We need 4,000,000 of these rings a year, eight for each door hinge. Two of them face each other in a thrust bearing 7.05 mm high, with 14 balls of 3 mm between them on a 14.3 mm circle. One ring turns with the door and the other stands still.

Measured from the bearing's axis and end face: one ring is pressed on a sleeve of 11.14 mm diameter that stands 2.86 mm out of a knuckle. The knuckle's end face bears on the ring between 12.1 and 17.7 mm diameter. A thin shell surrounds the pair, 6.7 mm high outside and 5.9 inside, 18.0 mm in inner diameter, with 15.8 mm openings and 0.6 mm inner corners. The shell must carry no weight.

The worst load is 670 N on one bearing, over 2,000,000 door openings in grease. At assembly the free ring slides sideways over a knuckle's edge with hardly any room.

Each ball presses with 670 / 14 = 48 N on a small spot, millions of times, so the ring is 100Cr6, hardened. Four million a year justify cold forming it with the track already in it; only bore and seat are ground.

The track has a 1.56 mm radius, just over the ball's 1.5, and is 0.6 mm deep. Two rings 2.625 mm thick then make 7.05 mm with the balls between them. The 11.11 mm bore gives a 0.03 mm press on the sleeve.

On the back, a seat 15.2 mm across passes through the shell's opening and stands about 0.17 mm proud, so the knuckle never touches the shell. The shoulder round it is 0.625 mm down, which leaves the pair 0.1 mm of slack in the shell. A 0.6 mm radius clears the shell's corner. The seat's rim is a 30° ramp, 0.3 mm high, that lifts the ring over the knuckle's edge instead of catching on it.

The part in OpenSCAD (millimetres):

```openscad
// Race. The seat lies on z = 0, the ball track looks up. Drawn as ground: stock, here 0, is what the formed blank has more on bore and seat.

$fn = 96;

IN = 25.4;
JOINT = 7.2; // room for a bearing between two knuckles
DOOR_BORE = 7 / 16 * IN; // H7, for the sleeves
END_PLAY = 0.15; // at each joint
BEARING_H = JOINT - END_PLAY;
SHELL_H = 6.7; // lower than the races, so that it carries no weight
SHELL_T = 0.4;
SHELL_PLAY = 0.1; // along the pin; under the end play, so that a hanging bearing still enters its joint
BALL_D = 3;
TRACK_D = 14.3;
TRACK_R = 0.52 * BALL_D; // coined and barrel-polished
TRACK_DEPTH = 0.6;
RACE_D = 17.5;
RACE_H = (BEARING_H - BALL_D) / 2 + TRACK_DEPTH;
RACE_R = 0.6;
SEAT_D = 15.2; // stands out of the shell and bears on the knuckle
SEAT_H = (BEARING_H - SHELL_H + SHELL_PLAY) / 2 + SHELL_T;
SEAT_RAMP = 30; // leads the seat onto the knuckle as the leaves are meshed
CHAMFER = 0.3; // lead-ins
stock = 0;

ramp = (CHAMFER + stock) / tan(SEAT_RAMP);
bore_r = DOOR_BORE / 2 - stock;
bore_chamfer = CHAMFER + 2 * stock;

module track() {
    translate([TRACK_D / 2, RACE_H - TRACK_DEPTH + TRACK_R])
        circle(r = TRACK_R);
}

module blank() {
    polygon([
        [bore_r + bore_chamfer, -stock],
        [SEAT_D / 2 - ramp, -stock],
        [SEAT_D / 2, CHAMFER],
        [SEAT_D / 2, SEAT_H],
        for (a = [-90 : 360 / $fn : 0])
            [RACE_D / 2 - RACE_R + RACE_R * cos(a), SEAT_H + RACE_R + RACE_R * sin(a)],
        [RACE_D / 2, RACE_H],
        [bore_r, RACE_H],
        [bore_r, bore_chamfer - stock]
    ]);
}

rotate_extrude()
    difference() {
        blank();
        track();
    }
```
